A toy robot's leg is a plastic lever inside a two-part shell. Design the shell half that closes the leg; the same part serves left and right legs, 200,000 a year. Measure from the ankle axis in the leg's middle plane, where the halves meet.

- The lever is an H in section. Its two flanges, 2.4 mm thick, have their outer faces 1.5 and 13.5 mm behind the ankle. They are 9 mm wide at the ankle and 13.2 mm at the hip, 100 mm up.
- Posts of 5.2 mm on the other half come through the lever 7.5 mm behind the ankle, 19 and 76 mm up. They end 5.9 and 7.1 mm past the middle plane.
- A knee plate, 20 × 44 mm with end tabs 7 mm wide, 2.4 mm long and 1.5 mm thick, sits 4 mm ahead and 58.5 mm up, leaning back 8 degrees.
- The foot tilts 8 degrees each way. Its instep, 22 mm wide, stands from 32 to 4 mm ahead and up to 16 mm high. Bolts on its sides, 11.6 mm across, reach 18.8 mm out, 12 mm ahead and 5 mm up. Behind it a saddle of the same width stands 6 mm above the axis as far as 24 mm back, and the foot's top lies 9.3 mm below the axis 30 mm back.
- A steel bar, 4 mm wide, runs from the foot to the hip behind the lever, 3.2 to 5.2 mm from the middle plane; on the right leg that is in this half. As the leg swings, the bar keeps between 14.1 and 18.6 mm behind the ankle.
- The leg swings 8 degrees each way about the hip, into a belt whose lower edge is 96 mm up. The belt's side is 11.2 mm out, and from 17 mm behind the ankle a rib in it reaches down to 98.9 mm up.
- The next leg's middle is 64 mm away.
- The shell mustn't rattle on the lever.

The lever carries the loads, so this half only has to cover it and stay put. It is a 1.5 mm ABS moulding that opens straight off the middle plane.

Two screw wells, 8.2 mm across, end on the lever's flanges, 4.9 and 6.1 mm from the middle plane, and a cross rib beside each bears on the flanges too. Each post enters its well by 1 mm, which lines up the halves. The screws clamp the lever between the shells. For this the recesses that take the posts are 1.3 mm deep, with a 1.6 mm floor between them and the screw heads. In a 1 mm recess each post would meet the bottom just as the wells and ribs reach the flanges, so a lever moulded 0.1 mm thin would be 0.1 mm loose and rattle. The 0.3 mm left beyond each post lets the screws draw the wells onto such a lever with 0.2 mm to spare, and the thin skin gives by the little that the seam holds back.

The front is cut away up to 21.5 mm above the ankle so that the instep can tilt. At the back the lower edge stays 4.5 mm below the axis; at 8 degrees it drops to about 8.6 mm and still clears the foot. Slotted ribs at both ends of the knee window trap the plate's tabs, so it needs no screw. The widest point is 29.3 mm out, which leaves over 5 mm between the legs. The cross ribs end 13.5 mm behind the ankle, 0.6 mm short of the bar. The top ends 95 mm up; at 8 degrees its back edge rises to 98.2 mm and passes about 0.7 mm under the belt's rib.

The model, in CadQuery:

```python
"""Leg left half, on the +x side of the leg's middle plane, x = 0. -y is ahead and z is up; the ankle axis lies at y = -7, z = 28."""

import math
import cadquery as cq

RIB = 1.3
DRAFT = 1.0
RIB_DRAFT = 0.6
PLAY = 0.2
LIMB_WALL = 1.5  # the shell's wall
CLEAR_D = 2.9
BOSS_D, WELL_D, WELL_BORE, SPIGOT, WELL_FLOOR = 5.2, 8.2, 5.5, 1.0, 1.6
SQUEEZE = 0.3  # a well's recess is so much deeper than the post reaches, so that the screw clamps the lever first
THROUGH = 45  # screw posts are drawn this far from the seam, and end at the skin
HIP_Z = 128
ANKLE_Z = 28
LEVER_Y = (-5.5, 6.5)
LEVER_DEPTH = (9, 13.2)
LEG_SCREWS = [(0.5, 104), (0.5, 47)]
LEG = [(23.5, -23, 21, 27, 2.6), (32, -24.5, 22.5, 27.8, 2.6), (46, -25, 23.5, 28, 2.6), (56, -24.5, 23.5, 27.6, 2.5), (66, -21.5, 21.5, 24, 2.4), (76, -17.5, 18.5, 18.3, 2.3), (82, -16, 17.5, 15.5, 2.4),
       (90, -16, 17, 15.5, 2.4), (99, -17, 16.5, 17, 2.4), (108, -16.5, 15.5, 15.8, 2.4), (116, -16, 13.5, 13.5, 2.4), (123, -15.5, 10.5, 10, 2.4)]
SHIN = [(47, -1, 24.4, 17.3, 4), (56, -1, 24.4, 17, 4), (66, -1, 22.4, 15.5, 4), (76, -1, 19.3, 13.6, 4), (83, -1, 18.2, 12, 4)]  # a raised panel on each side of the knee plate
BEAD_Z, BEAD_W, BEAD_H = 57, 3.6, 1.4
INSTEP = [(-40, 49.5), (-17, 49.5), (-11, 46), (-9, 38), (-9, 10), (-40, 10)]
KNEE_BOSS, ANKLE_BOSS = (1, 84.5, 6.5, 19.5), (0, 30, 7, 29.3)  # y, z, ball radius, height over the seam
KNEE_Y, KNEE_Z, KNEE_TILT, KNEE_W, KNEE_L, KNEE_TAB = -11, 86.5, 8, 20, 44, (7, 2.4, 1.5)


def lean(height, angle=DRAFT):
    return abs(height) * math.tan(math.radians(angle))


def polar(r, angle, about=(0, 0)):
    return about[0] + r * math.cos(math.radians(angle)), about[1] + r * math.sin(math.radians(angle))


YZ = cq.Plane.named("YZ")
UPRIGHT_YZ = cq.Plane(origin=(0, 0, 0), xDir=(0, 0, 1), normal=(1, 0, 0))


def running(steps):
    """The distance from the start to each point."""
    out = [0]
    for step in steps:
        out.append(out[-1] + step)
    return out


def smooth(rows, count=240):
    """Close rows on curves that pass through the given ones and never overshoot them."""
    steps = [math.hypot(b[0] - a[0], max(abs(v - u) for u, v in zip(a[1:4], b[1:4]))) for a, b in zip(rows, rows[1:])]
    rates = [[(v - u) / h for u, v in zip(a, b)] for a, b, h in zip(rows, rows[1:], steps)]
    slopes = [rates[0], *([2 * p * q / (p + q) if p * q > 0 else 0 for p, q in zip(a, b)] for a, b in zip(rates, rates[1:])), rates[-1]]
    starts, out = running(steps), []
    for i in range(count + 1):
        s = starts[-1] * i / count
        k = min(sum(start <= s for start in starts) - 1, len(steps) - 1)
        t, h = (s - starts[k]) / steps[k], steps[k]
        out.append([(1 + 2 * t) * (1 - t) ** 2 * a + t * (1 - t) ** 2 * h * p + t * t * (3 - 2 * t) * b + t * t * (t - 1) * h * q for a, b, p, q in zip(rows[k], rows[k + 1], slopes[k], slopes[k + 1])])
    return out


def row_at(rows, s):
    k = min(max(sum(r[0] <= s for r in rows), 1), len(rows) - 1)
    t = min(max((s - rows[k - 1][0]) / (rows[k][0] - rows[k - 1][0]), 0), 1)
    return [s, *(a + t * (b - a) for a, b in zip(rows[k - 1][1:], rows[k][1:]))]


def inset(rows, wall, ends):
    """The rows moved in by wall, square to the skin. ends: how far the first and the last move along."""
    first, last = rows[0][0] + ends[0], rows[-1][0] - ends[1]
    ball, out = [polar(wall, a) for a in range(0, 181, 10)], []
    for r in rows:
        s = first + (r[0] - rows[0][0]) * (last - first) / (rows[-1][0] - rows[0][0])
        near = [(row_at(rows, s + along), across) for along, across in ball]
        out.append([s, *(sign * min(sign * q[i] - across for q, across in near) for i, sign in ((1, -1), (2, 1), (3, 1))), row_at(rows, s)[4]])
    return out


def arch(row, slope, shear, spans=16):
    """One section of a half body: from edge to edge on the parting plane, leaning in by the draft."""
    s, lo, hi, high, power = row
    mid, half_width = (lo + hi) / 2, (hi - lo) / 2
    tilt, fine = min(slope * high, 0.5 * half_width), []
    for k in range(401):
        t = k * math.pi / 400
        rise = math.sin(t) ** (2 / power) if 0 < k < 400 else 0
        fine.append((s + shear * high * rise, mid + (half_width - tilt * rise) * math.copysign(abs(math.cos(t)) ** (2 / power), math.cos(t)), high * rise))
    run = running(math.dist(a, b) for a, b in zip(fine, fine[1:]))
    measured = [[d, *p] for d, p in zip(run, fine)]
    points = [cq.Vector(*row_at(measured, run[-1] * k / spans)[1:]) for k in range(spans + 1)]
    ways = [cq.Vector(shear * way * high, -tilt, way * high).normalized() * (run[-1] / spans) for way in (1, -1)]
    curve = cq.Edge.makeSpline(points, tangents=ways, parameters=[float(k) for k in range(spans + 1)], scale=False)
    return cq.Wire.assembleEdges([curve, cq.Edge.makeLine(points[-1], points[0])])


def half(rows, wall=0.0, open_ends=(False, False), sections=22):
    """Half of a flowing body through rows (along, from, to, height, fullness), on one side of the parting plane. With wall: the room inside it."""
    fine = smooth(rows)
    if wall:
        fine = inset(fine, wall, [-wall * 0.6 if o else wall for o in open_ends])
    run = running(math.hypot(b[0] - a[0], max(abs(v - u) for u, v in zip(a[1:4], b[1:4]))) for a, b in zip(fine, fine[1:]))
    measured = [[d, *r] for d, r in zip(run, fine)]
    rows = [row_at(measured, run[-1] * k / (sections - 1))[1:] for k in range(sections)]
    wires = []
    for k, row in enumerate(rows):
        a, b = rows[max(k - 1, 0)], rows[min(k + 1, sections - 1)]
        steep = min(math.hypot(1, max(abs(b[1] - a[1]), abs(b[2] - a[2])) / (b[0] - a[0])), 3)
        section = arch(row, lean(steep, 1.5), lean(1) * (1 - 2 * k / (sections - 1)))
        wires.append(section.moved(cq.Location(UPRIGHT_YZ)))
    return cq.Workplane(obj=cq.Solid.makeLoft(wires))


def drafted(outline, plane, h0, h1, draft=DRAFT):
    """A prism from height h0 to h1 over the plane. outline(grow) gives its section, which grows by the draft on the way."""
    wires = [
        cq.Wire.makePolygon([cq.Vector(u, v, h) for u, v in outline(grow)], close=True).moved(cq.Location(plane))
        for h, grow in ((h0, 0), (h1, lean(h1 - h0, draft)))
    ]
    return cq.Workplane(obj=cq.Solid.makeLoft(wires, True))


def block(plane, u0, u1, v0, v1, h0, h1, draft=DRAFT):
    return drafted(lambda g: [(u0 - g, v0 - g), (u1 + g, v0 - g), (u1 + g, v1 + g), (u0 - g, v1 + g)], plane, h0, h1, draft)


def grown(points, grow):
    """A clockwise polygon with its sides moved out and its corners kept sharp."""
    out = []
    for a, b, c in zip([points[-1], *points[:-1]], points, [*points[1:], points[0]]):
        d, e = math.dist(a, b), math.dist(b, c)
        m, n = ((a[1] - b[1]) / d, (b[0] - a[0]) / d), ((b[1] - c[1]) / e, (c[0] - b[0]) / e)
        reach = grow / (1 + m[0] * n[0] + m[1] * n[1])
        out.append((b[0] + reach * (m[0] + n[0]), b[1] + reach * (m[1] + n[1])))
    return out


def post(at, d, h0, h1, draft=DRAFT):
    """A round post or core pin, d across at h0."""
    place = cq.Plane(origin=(h0, *at), xDir=(0, 1, 0), normal=(math.copysign(1, h1 - h0), 0, 0))
    if draft:
        solid = cq.Solid.makeCone(d / 2, d / 2 + lean(h1 - h0, draft), abs(h1 - h0))
    else:
        solid = cq.Solid.makeCylinder(d / 2, abs(h1 - h0))
    return cq.Workplane(obj=solid.moved(cq.Location(place)))


def bump(y, z, r, top, wall=0.0):
    """A round swelling whose top stands at that height."""
    return cq.Workplane("YZ", origin=(top - r, y, z)).sphere(r - wall, angle1=0)


def hollow(outside, room, ribs=()):
    """A shell: the outside, less the room that its ribs and bosses leave free."""
    for rib in ribs:
        room = room.cut(rib)
    return outside.cut(room)


def leg_form(wall=0.0):
    return (
        half(LEG, wall, (True, True), 26)
        .union(half(SHIN, wall, (True, False), 8))
        .union(bump(*KNEE_BOSS, wall))
    )


def swelling(rows, middle, width, height):
    """Rows of a rounded band that stands round a body."""
    out = []
    for along, rise in ((-0.5, -0.3), (-0.38, 0.45), (-0.2, 0.87), (0, 1), (0.2, 0.87), (0.38, 0.45), (0.5, -0.3)):
        s, lo, hi, high, n = row_at(smooth(rows), middle + along * width)
        out.append((s, lo - rise * height, hi + rise * height, high + rise * height, n))
    return out


KNEE_PLANE = cq.Plane(origin=(0, KNEE_Y, KNEE_Z), xDir=(0, *polar(1, 90 - KNEE_TILT)), normal=(0, *polar(1, 180 - KNEE_TILT)))
LEG_L = HIP_Z - ANKLE_Z


def lever_depth(z):
    return LEVER_DEPTH[0] + (LEVER_DEPTH[1] - LEVER_DEPTH[0]) * (z - ANKLE_Z) / LEG_L


def well_tip(at):
    """The screw's well ends on the lever's flanges."""
    return lever_depth(at[1] + 1) / 2


def knee_window():
    return cq.Workplane(KNEE_PLANE).workplane(offset=-2).slot2D(KNEE_L + 0.5, KNEE_W + 0.5).extrude(22)


def instep_cut():
    return drafted(lambda g: grown(INSTEP, g), YZ, -1, 32)


ribs = [post(at, WELL_D, well_tip(at), THROUGH, RIB_DRAFT) for at in LEG_SCREWS]
ribs += [block(YZ, *LEVER_Y, at[1] - RIB / 2, at[1] + RIB / 2, well_tip(at), 30, RIB_DRAFT) for at in LEG_SCREWS]
seat = cq.Plane(origin=(0, KNEE_Y, KNEE_Z), xDir=(0, *polar(1, 90 - KNEE_TILT)), normal=(1, 0, 0))
for way in (1, -1):
    rib = block(seat, *sorted((way * (KNEE_L / 2 + 0.6), way * (KNEE_L / 2 + 2.1))), -1.8, 20, 0, 30, RIB_DRAFT)
    ribs.append(rib.cut(block(seat, -30, 30, -0.05, KNEE_TAB[2] + 0.05, KNEE_TAB[0] / 2 + 0.1, -1)))

outside = leg_form()
for rows, width in ((LEG, BEAD_W), (SHIN, BEAD_W - 0.3)):
    outside = outside.union(half(swelling(rows, BEAD_Z, width, BEAD_H), sections=7))
outside = outside.union(bump(*ANKLE_BOSS).intersect(post(ANKLE_BOSS[:2], 14, 26.6, 35, 0)))

shell = hollow(outside, leg_form(LIMB_WALL), ribs).cut(knee_window()).cut(instep_cut())
for way in (1, -1):
    shell = shell.cut(block(seat, *sorted((way * KNEE_L / 4, way * (KNEE_L / 2 + KNEE_TAB[1] + PLAY))), -0.05, KNEE_TAB[2] + 0.05, KNEE_TAB[0] / 2 + 0.1, -1))
for at in LEG_SCREWS:
    tip = well_tip(at)
    shell = (
        shell.cut(post(at, BOSS_D + 0.2, tip + SPIGOT + SQUEEZE, tip - 0.1, 8))
        .cut(post(at, CLEAR_D, tip, tip + 4, 0))
        .cut(post(at, WELL_BORE, tip + SPIGOT + SQUEEZE + WELL_FLOOR, 60, RIB_DRAFT))
    )

result = shell
```
